One part ties optical head, main board and housing together in a benchtop cell counter. Here x runs forward, y right, z up; points are x/y in mm.

- Housing: posts end at z 16 and bosses come down to z 19, with M4 screws through both at ±75/-195 and ±75/80. Two more posts, at ±75/-90, hold it alone, by M4 screws from below. A 10 mm drain spigot, 2.5 high, stands at 32/-2.5.
- Optical head: stands on z 19, with M3 threads at -20.5/±6 and 47/-5. Seating a cassette pushes it down with up to 23 N.
- Main board: underside at z 26, M3 holes at -112/±22 and -49/±57, grounded through one screw.
- Lid switch: M3 holes at 74/±7, body reaching x 84.
- Cable clips: M4 at -25/-110 and -15/72.

Room: x ±89, y -234 to 114; behind that, y ±33 back to x -119. Make 800 a year.

Everything sits on one level, so the chassis is a flat sheet with no bends. The housing clamps it between z 16 and 19, which sets 3 mm. That also gives the tapped M3 holes six turns of thread. Bare 5052 aluminium grounds the board through its screw.

The outline is a T, laser-cut. The main part is 168 x 295 mm and reaches x 84, under the whole lid switch. A tail 56 mm wide runs back to x -118, because the board's rear holes lie behind x -89. It leaves 3.9 mm of metal round them.

A 10.3 mm hole drops over the drain spigot and places the plate, so the screw holes can have clearance. Standoffs and two clinch nuts are pressed into 4.2 and 5.4 mm holes, drilled for a close fit.

Between the posts the 23 N push bends the plate by 23 x 90 x 80 / 170 = 970 N mm, or about 4 MPa on average.

The model, in FreeCAD:

```python
"""Chassis. Its underside is at z 0 here, which is z 16 in the brief; x and y are the brief's."""

import FreeCAD as App
import Part
from FreeCAD import Vector

POST_X = 75
POST_YS = (-195, -90, 80)
DRAIN = (32, -2.5)
SPIGOT_D = 10
SHEET_T = 3
CHASSIS_HALF = 84
CHASSIS_ENDS = (-205, 90)
CHASSIS_TAIL = (-118, 28)
STANDOFF_D = 4.2
CLINCH_D = 5.4
MAIN_HOLES = [(x, s * y) for x, y in ((-112, 22), (-49, 57)) for s in (-1, 1)]
REED, REED_AT, REED_FLANGE = (6, 23, 6), (81, 0), (8, 3)
REED_SCREWS = [(REED_AT[0] - (REED[0] + REED_FLANGE[0]) / 2, s * 7) for s in (-1, 1)]
CABLE_CLIPS = [(-35, -110, 0), (-15, 62, 90)]
BAND_REACH = 10
FOOT_SCREWS = [(-20.5, -6), (-20.5, 6), (47, 5)]
POSTS = [(s * POST_X, y) for y in POST_YS for s in (-1, 1)]
CASE_POSTS, CHASSIS_POSTS = POSTS[:2] + POSTS[4:], POSTS[2:4]  # the middle pair holds the chassis alone
CLIP_SEATS = [App.Placement(Vector(x, y, 0), App.Rotation(Vector(0, 0, 1), turn)) for x, y, turn in CABLE_CLIPS]
CLIP_SCREWS = [tuple(seat.multVec(Vector(BAND_REACH, 0, 0)))[:2] for seat in CLIP_SEATS]
CHASSIS_HOLES = [(CASE_POSTS, 4.5), ([(x, -z) for x, z in FOOT_SCREWS], 3.4), ([DRAIN], SPIGOT_D + 0.3)]
CHASSIS_SEATS, CHASSIS_THREADS = [(MAIN_HOLES, STANDOFF_D), (CHASSIS_POSTS, CLINCH_D)], [(REED_SCREWS, 3), (CLIP_SCREWS, 4)]


def tee(back, neck, front, tail_half, ends, radius, thickness):
    """A plate with a narrower tail at its back."""
    corners = [(back, -tail_half), (neck, -tail_half), (neck, ends[0]), (front, ends[0]), (front, ends[1]), (neck, ends[1]), (neck, tail_half), (back, tail_half)]
    outline = Part.makePolygon([Vector(x, y, 0) for x, y in corners + corners[:1]])
    solid = Part.Face(outline).extrude(Vector(0, 0, thickness))
    upright = [e for e in solid.Edges if e.BoundBox.ZLength > thickness / 2]
    return solid.makeFillet(radius, upright)


plate = tee(CHASSIS_TAIL[0], -CHASSIS_HALF, CHASSIS_HALF, CHASSIS_TAIL[1], CHASSIS_ENDS, 5, SHEET_T)
holes = []
for places, d in CHASSIS_HOLES + CHASSIS_SEATS + CHASSIS_THREADS:
    for x, y in places:
        holes.append(Part.makeCylinder(d / 2, SHEET_T + 2, Vector(x, y, -1)))

result = plate.cut(holes)
Part.show(result)
```
